- Front door of a robot's equipment cabinet. It swings up and stays where it is left.
- Opening: 490 mm wide, 326 mm high; datum at its middle, on the frame's outer face.
- Two friction hinges, 2.5 N m each, at x ±160. Their axis lies 7 mm behind the face and 12 mm below the opening's top. Their steel leaves, 40 × 34 mm, lie on the door's back.
- Two pot magnets of 30 N hold it shut. Their faces are 3 mm behind the datum, at x ±230, y -148.
- It opens to 101°.
- The front must be smooth, with nothing standing out to catch clothes.
- Learners open it by hand; 500 a year.

The magnets need a door that they attract, and the hinges' steel leaves can then be welded to its back, which keeps the front free of screws. So it is a flat 2 mm sheet of steel DC01, laser cut and powder coated.

Held out level, it must not sink. It weighs 2.4 kg and its middle is 151 mm from the axis: 2.4 × 9.81 × 0.151 = 3.6 N m, against 5 N m from the two hinges.

At 485 × 321 mm it leaves 2.5 mm all round. The top gap matters: as the door swings, its upper edge turns on an 11.2 mm radius, and the frame is 12 mm above the axis.

Set back 1 mm, its rear face just meets the magnets. A knob would stand out, so the lower edge has a cut-out for the fingers, 200 mm wide and 13.5 mm high. The model draws the edges sharp; after cutting they are broken by 0.3 mm on both faces, the cut-out's too.

The model, in build123d:

```python
"""Door. Its origin is the middle of its front face, 1 mm behind the brief's datum; y points up and z out of the cabinet."""

import math
from types import SimpleNamespace
from build123d import *

BASE_H = 300
CAB_X = 285
CAB_Y = 395
SECTION = 40
DECK_Z = 706
PANEL_T = 2
PANEL_GAP = 1.5
IN_X = CAB_X - SECTION
SILL = BASE_H + SECTION
PULL_SLOT = (200, 14)


def opening(start, end, top, out):
    x, y = (start[0] + end[0]) / 2, (start[1] + end[1]) / 2
    place = Plane((x, y, (SILL + top) / 2), x_dir=(-out[1], out[0], 0), z_dir=(*out, 0)).location
    return SimpleNamespace(w=math.dist(start, end), h=top - SILL, place=place)


DOOR = opening((-IN_X, -CAB_Y), (IN_X, -CAB_Y), DECK_Z - SECTION, (0, -1))

with BuildPart() as door:
    with BuildSketch():
        RectangleRounded(DOOR.w - 2 * PANEL_GAP - 2, DOOR.h - 2 * PANEL_GAP - 2, 2)
        with Locations((0, -DOOR.h / 2)):
            RectangleRounded(PULL_SLOT[0], 2 * PULL_SLOT[1] + 4, 2, mode=Mode.SUBTRACT)
    extrude(amount=-PANEL_T)

result = door.part
```
